The front wheel of a golf trolley runs on two 608 bearings (8 × 22 × 7 mm). A quick-release axle clamps their inner rings, and something between the rings must take that clamping force, or the bearings bind.

- The axle is an 8 mm rod.
- The bearing seats' floors are 20 mm apart, 10 mm to each side of the wheel's mid-plane. Between them the hub is hollow, 19.1 mm across at the mid-plane and slightly wider toward the seats.
- The inner rings are about 12.5 mm across at their faces; the seals beyond must not be touched.
- Clamping force: allow 2 kN.
- Some damp gets in. The wheel is taken off and refitted by hand.
- Needed: 3,000 a year.

A plain bush does this. Its length is the one size that matters. A length of 20 mm, equal to the distance between the seats, leaves no margin: a bush that comes out shorter than the distance in its wheel lets the clamp draw the inner rings inward, and the balls carry side load. So the length is 20.1 ± 0.05 mm, and the wheel's designer is asked to keep the seats' floors at most 20.05 mm apart. The second bearing is then pressed in by both rings until the inner one meets the bush, so that the inner rings are clamped in line with the outer ones and the balls carry no side load. The longest bush adds 0.15 mm to what stands on the axle between the frame's legs, so the designer of the two axle sleeves beside the hub is asked to make each 0.1 mm shorter, and the wheel can still be refitted by hand.

The outside is 12 mm, just within the 12.5 mm inner rings, which gives the most contact without rubbing on the seals. The bore is 8.2 mm, so the rod slides through as long as the bush is in line. On its own, nothing keeps it there: with the rod out, it can drop 3.6 mm in the hollow hub and block the rod when the wheel is refitted. So an 11 × 3 mm O-ring is stretched over its middle, where it grips and cannot creep to a bearing's seal. That limits the drop to about 0.7 mm, which the rod's chamfered end lifts, and it stays clear of the turning hub. After 0.3 mm chamfers on all edges, each end face has 41 mm², and 2 kN presses on it with 49 MPa. Aluminium 6061 takes that easily, does not rust, and is light.

It is turned from tube, so little metal is cut away, and both faces come out square to the bore.

The part in build123d (millimetres):

```python
"""Hub spacer. It stands on z = 0 with one end face; the wheel's mid-plane is at z = 10."""

from build123d import *

FRONT_BEARING = (8, 22, 7)
FRONT_HUB_W = 34
FRONT_SLEEVE_D = 12
FRONT_SLEEVE_BORE = 8.2
FRONT_SPACER_L = FRONT_HUB_W - 2 * FRONT_BEARING[2]  # between the seats' floors
SPACER_EXCESS = 0.1  # the shortest bush, 0.05 less, still fills the widest seats


def half_section(*points):
    """The (radius, z) outline of a round piece."""
    with BuildSketch(Plane.XZ) as section:
        Polygon(*points, align=None)
    return section.sketch


def bush_outline(outer, bore, length, edge=0.3):
    return [(bore / 2, edge), (bore / 2 + edge, 0), (outer / 2 - edge, 0), (outer / 2, edge), (outer / 2, length - edge),
            (outer / 2 - edge, length), (bore / 2 + edge, length), (bore / 2, length - edge)]


def bush(outer, bore, length, edge=0.3):
    with BuildPart() as sleeve:
        revolve(half_section(*bush_outline(outer, bore, length, edge)))
    return sleeve.part


HUB_SPACER = (FRONT_SLEEVE_D, FRONT_SLEEVE_BORE, FRONT_SPACER_L + SPACER_EXCESS)  # an 11 x 3 O-ring is stretched over its middle

result = bush(*HUB_SPACER)
```
